- Driven axle of a small solar toy car, fitted by children without tools.
- Datum: the car's centre line. Bearings: two plain plastic bores of 4.25 mm, from 15 to 30 mm on each side.
- A gear sits at the centre, and a wheel at each end with its tyre's middle at 44.35 mm. All three have a 4.15 mm bore with a flat 1.68 mm from the axis. The gear must slide on from one end.
- Each wheel hub runs from 39.25 to 49.45 mm. After 7 mm its bore narrows to 3.4 mm across one direction for 1.2 mm, then widens again at 45 degrees.
- Loose sleeves fill the gaps between gear, bearings and wheels.
- Wheels push on and pull off with less than 25 N.
- Loads: 3.2 mN m of torque when the running car is stopped, and up to 11 N on one wheel when a child leans on the car.
- It runs dry; 20,000 a year.

Dry running and snapping ends both point to acetal, injection moulded in one piece 98.9 mm long. The shaft is 4 mm, with a flat 1.6 mm from the axis along its full length, so the gear can slide to the middle and the same flat keys the wheels.

The worst bending is at the bearing's outer end: 11 N x 14.35 mm = 158 N mm. On the flatted section's 5.5 mm³ that is 29 MPa, about half the yield.

Each end has a 3.2 mm neck behind a 4 mm bead, and a slit 1 mm wide and 7 mm deep. To pass the hub's 3.4 mm throat each prong bends in by 0.3 mm. The bead is domed in front and has a 45 degree ramp behind, so the wheel comes off again. I expect about 15 N on and 19 N off, to be tested.

The mould parts along the length, with the slits along its opening. The gate sits in a 0.4 mm recess, 13 mm from one end, under a sleeve, so its stub passes every bore.

The part in build123d (millimetres):

```python
"""Rear axle. Its flat runs from end to end, so that the gear slides to the middle."""

from functools import cache
from math import radians, tan
from build123d import *

GRID = 15
HALF = GRID / 2
SLIT = 1  # in the axle's ends
GATE_RECESS_W, GATE_RECESS, GATE_RECESS_R = 2, 0.4, 0.3  # keeps a gate's stub under a fitting face
RIM_W = 10.2
AXLE_D = 4
AXLE_FLAT = 1.6  # from the axis; it keys wheels and gear
AXLE_NECK_D, AXLE_NECK_L = 3.2, 1.2
AXLE_NOSE_L, AXLE_RAMP, AXLE_DOME_R = 1.3, 30, 1  # the bead's domed end
AXLE_BEAD_LAND, AXLE_BACK_RAMP = 0.3, 45  # the ramp lets a wheel pull off again by hand
AXLE_BACK_L = (AXLE_D - AXLE_NECK_D) / 2 / tan(radians(AXLE_BACK_RAMP))
AXLE_BEAD_L = AXLE_NOSE_L + AXLE_BEAD_LAND + AXLE_BACK_L
AXLE_SLIT_L = 7  # the hub's inner end bears on solid axle
AXLE_GATE_AT = 13  # from one end, under a sleeve, where the axle bends least
HUB_SHOULDER = RIM_W / 2 - AXLE_BEAD_L - AXLE_NECK_L  # stops a wheel on its axle, from the wheel's middle
SLEEVE_L = 9
END_PLAY = 0.5  # of each axle
REAR_TRACK = 2 * (2 * GRID + SLEEVE_L) + END_PLAY + RIM_W
X = Vector(1, 0, 0)
Y = Vector(0, 1, 0)


def seat(origin, up, along):
    """A place with its z along up and its x along the gate's recess."""
    return Location(Plane(origin, x_dir=along, z_dir=up))


@cache
def gate_recess(length=HALF):
    """The room of a shallow channel along x, in a face at z = 0."""
    with BuildPart() as room:
        with BuildSketch(Plane.YZ):
            RectangleRounded(GATE_RECESS_W, 2 * GATE_RECESS, GATE_RECESS_R)
        extrude(amount=length / 2, both=True)
    return room.part


def axle_gate(track):
    """The middle of the gate's recess, on an axle's side."""
    return Vector(AXLE_D / 2, 0, (track + RIM_W) / 2 - AXLE_GATE_AT)


track = REAR_TRACK
flat_length = REAR_TRACK

end, shaft, neck = (track + RIM_W) / 2, AXLE_D / 2, AXLE_NECK_D / 2
bead, shoulder = end - AXLE_BEAD_L, track / 2 + HUB_SHOULDER
with BuildPart() as part:
    with BuildSketch(Plane.XZ) as section:
        Polygon((0, 0), (shaft, 0), (shaft, shoulder), (neck, shoulder), (neck, bead), (shaft, bead + AXLE_BACK_L), (shaft, end - AXLE_NOSE_L),
                (shaft - AXLE_NOSE_L * tan(radians(AXLE_RAMP)), end), (0, end), align=None)
        fillet(section.vertices().group_by(Axis.Y)[-1].sort_by(Axis.X)[-1], AXLE_DOME_R)
    revolve(axis=Axis.Z)
    with Locations((0, AXLE_FLAT, end)):
        Box(AXLE_D, AXLE_D, flat_length, align=(Align.CENTER, Align.MIN, Align.MAX), mode=Mode.SUBTRACT)
    with BuildSketch(Plane.XZ):
        with Locations((0, end)):
            SlotOverall(2 * AXLE_SLIT_L, SLIT, rotation=90)
    extrude(amount=AXLE_D, both=True, mode=Mode.SUBTRACT)
    mirror(about=Plane.XY)
    with Locations(seat(axle_gate(track), X, Y)):
        add(gate_recess(), mode=Mode.SUBTRACT)

result = part.part
```
